- Gives the mounting screw of a prosthetic foot a hard seat under a steel leaf spring. It also holds spring, keel and boss together before the screw is fitted, and carries a removable rubber heel plug.
- Datum: the spring's lower face, on the screw's axis.
- Going up: a 10.6 mm hole in the spring (2.4 mm thick), then a 10 mm bore through the keel. From 8.9 to 13.9 mm up there is a 10 mm bore in the boss, for a bonded joint.
- Screw: M8, head 13 mm across. The head must bear 3.1 mm below the datum, with 12.5 kN.
- Rubber plug, pushed on from below: four lips 14.8 mm apart across the opening and 1.5 mm high, their lower faces 2.8 mm below the datum. Its well is 16.8 mm wide.
- Sweat; 2,000 pieces a year.

One turned piece does all three jobs: a washer with a sleeve on top.

The washer is 16 mm across, which fits the plug's well and presses on the spring with 12.5 kN over 113 mm², about 110 MPa. Under the screw's head the pressure is 200 to 250 MPa, which aluminium 7075-T6 takes. The washer is 5 mm thick in all. A well 13.5 mm wide and 1.9 mm deep takes the head, so its seat lies 3.1 mm below the spring.

Round the washer runs a groove, 14.6 mm in diameter and 1.6 mm wide, for the 1.5 mm lips. Chamfers on the lower rim let them slide over.

The sleeve is 9.85 mm outside and 8.4 mm inside, and 13.4 mm long. It enters the boss by 4.5 mm, with a 0.075 mm film of adhesive, and stops 0.5 mm short of the bore's end so that it never carries the clamp force. Everything is round, so it is turned from bar and anodised.

The model, in CadQuery:

```python
"""Bolt seat, the right way up, with the screw's axis on Z. The brief's datum, the spring's lower face, is at z = SEAT_TOP = 29.1."""

import cadquery as cq

HEEL_HEIGHT = 6
BUILD_HEIGHT = 40
BOSS_TOP = HEEL_HEIGHT + BUILD_HEIGHT
BOSS_T, KEEL_T, SPRING_T, SEAT_T = 3.5, 11, 2.4, 5  # the bolt clamps these four in series, all metal
KEEL_TOP = BOSS_TOP - BOSS_T
SPRING_TOP = KEEL_TOP - KEEL_T
SEAT_TOP = SPRING_TOP - SPRING_T
SEAT_BOTTOM = SEAT_TOP - SEAT_T
SEAT_FACE = BOSS_TOP - 20  # under the bolt's head: an M8 x 28 stands 8 out of the boss's top, and an M8 x 34 stands 14 out
BOLT_BORE = 8.4  # ISO 273 fine clearance for M8
HUB_BORE = 10
LEAD_IN = 0.5
EDGE_BREAK = 0.3
SEAT_D, SEAT_WELL = 16, 13.5
CATCH_D, CATCH_W, CATCH_Z = 14.6, 1.6, SEAT_BOTTOM + 2.2  # a groove round the washer, which the heel insert snaps into
SLEEVE_D, SLEEVE_LENGTH = HUB_BORE - 0.15, SPRING_T + KEEL_T

tip = SEAT_TOP + SLEEVE_LENGTH
seat = (
    cq.Workplane("XZ")
    .polyline([
        (BOLT_BORE / 2, tip), (BOLT_BORE / 2, SEAT_FACE + LEAD_IN), (BOLT_BORE / 2 + LEAD_IN, SEAT_FACE), (SEAT_WELL / 2, SEAT_FACE), (SEAT_WELL / 2, SEAT_BOTTOM),
        (SEAT_D / 2 - LEAD_IN, SEAT_BOTTOM), (SEAT_D / 2, SEAT_BOTTOM + LEAD_IN),
        (SEAT_D / 2, CATCH_Z), (CATCH_D / 2, CATCH_Z), (CATCH_D / 2, CATCH_Z + CATCH_W), (SEAT_D / 2, CATCH_Z + CATCH_W), (SEAT_D / 2, SEAT_TOP),
        (SLEEVE_D / 2, SEAT_TOP), (SLEEVE_D / 2, tip - EDGE_BREAK), (SLEEVE_D / 2 - EDGE_BREAK, tip),
    ])
    .close()
    .revolve(360, (0, 0), (0, 1))
)

result = seat
```
